A camera dome at the bow of an underwater vehicle needs a piece that holds it down, ties the bow to the frame and serves as a front stand. All sizes are from the hull's axis. The dome is 58 mm across, with a rim of 68 mm lying flush in an 80 mm flange that has eight M2.5 threads on a 73 mm circle, the first at the top. Four M4 rods pass at 45 mm to each side, 6.75 mm above and below, with cap nuts and 9 mm washers in front of this piece and thin nuts behind it, level with the flange's face. The floor is 51 mm below. Air inside can push the dome out with 106 N and the whole bow with 152 N, which the rods' nuts take. It lives in pool and sea water, and 100 are made a year.

Everything this piece touches lies in one plane, so a flat plate does the whole job. It is laser-cut from 3 mm acetal, which neither corrodes nor needs a finish, and at 100 a year needs no tool.

The 59 mm window clears the dome by 0.5 mm all round and covers 4.5 mm of its rim. Eight 2.7 mm holes take the M2.5 screws, about 13 N each from the dome.

An ear on each side, 23.5 mm high, carries two rods in 4.3 mm holes. The thin nuts back it, so that tightening the cap nuts doesn't bend it. Half the bow's load, 76 N, acts 5.6 mm outside the flange's edge: 76 x 5.6 / (23.5 x 3² / 6) = 12 MPa, well under acetal's yield of about 65 MPa. The ears blend into the ring with 3 mm radii. Two feet, tapering from 5.5 to 3 mm, reach the floor 14.5 mm either side of the middle.

CAD program (FreeCAD, mm):

```python
"""Dome ring."""

import FreeCAD as App
import Part
from FreeCAD import Vector
from math import cos, hypot, pi, sin

AXIS_Z = 51
TUBE_OD = 80
PLATE_T = 3
RIM_SCREW_CIRCLE = 73
RIM_SCREWS = 8
DOME_WINDOW_D = 59
ROD_HOLE = 4.3
ROD_X = 45
ROD_Z = 6.75
EAR_R, EAR_BLEND_R, BLEND_R = 5, 3, 5
FOOT_X, FOOT_TIP, FOOT_ROOT, FOOT_ROOT_Z = 14.5, 3, 5.5, 34
BOARD_HOLE = 2.7


def grid(dx, dy, y=0):
    return [(sx * dx / 2, y + sy * dy / 2) for sy in (-1, 1) for sx in (-1, 1)]


def clock(circle, turns):
    """A point on a circle, measured from the top."""
    return (circle / 2 * sin(2 * pi * turns), circle / 2 * cos(2 * pi * turns))


ROD_POINTS = grid(2 * ROD_X, 2 * ROD_Z)
RIM_POINTS = [clock(RIM_SCREW_CIRCLE, k / RIM_SCREWS) for k in range(RIM_SCREWS)]


def upright_edges(shape):
    return [e for e in shape.Edges if e.BoundBox.ZLength > PLATE_T / 2]


def outer_corners(shape):
    """The upright edges where the ears and feet meet the outside of the ring."""
    return [e for e in upright_edges(shape)
            if abs(hypot(e.CenterOfMass.x, e.CenterOfMass.y) - TUBE_OD / 2) < 0.01 and abs(e.CenterOfMass.y) > 1]


def foot(x):
    points = [
        Vector(x - FOOT_ROOT / 2, -FOOT_ROOT_Z, 0),
        Vector(x - FOOT_TIP / 2, -AXIS_Z, 0),
        Vector(x + FOOT_TIP / 2, -AXIS_Z, 0),
        Vector(x + FOOT_ROOT / 2, -FOOT_ROOT_Z, 0),
    ]
    return Part.Face(Part.makePolygon(points + points[:1])).extrude(Vector(0, 0, PLATE_T))


# A ring with an ear for two rods on each side, and two feet
ear_x, ear_y = ROD_X + EAR_R, ROD_Z + EAR_R
ears = Part.makeBox(2 * ear_x, 2 * ear_y, PLATE_T, Vector(-ear_x, -ear_y, 0))
ears = ears.makeFillet(EAR_R, upright_edges(ears))

ring = Part.makeCylinder(TUBE_OD / 2, PLATE_T)
ring = ring.multiFuse([ears, foot(-FOOT_X), foot(FOOT_X)]).removeSplitter()

ring = ring.makeFillet(EAR_BLEND_R, [e for e in outer_corners(ring) if abs(e.CenterOfMass.x) > abs(e.CenterOfMass.y)])
ring = ring.makeFillet(BLEND_R, [e for e in outer_corners(ring) if abs(e.CenterOfMass.x) < abs(e.CenterOfMass.y)])

holes = [Part.makeCylinder(DOME_WINDOW_D / 2, PLATE_T + 2, Vector(0, 0, -1))]
holes += [Part.makeCylinder(ROD_HOLE / 2, PLATE_T + 2, Vector(x, y, -1)) for x, y in ROD_POINTS]
holes += [Part.makeCylinder(BOARD_HOLE / 2, PLATE_T + 2, Vector(x, y, -1)) for x, y in RIM_POINTS]

result = ring.cut(holes)
Part.show(result)
```
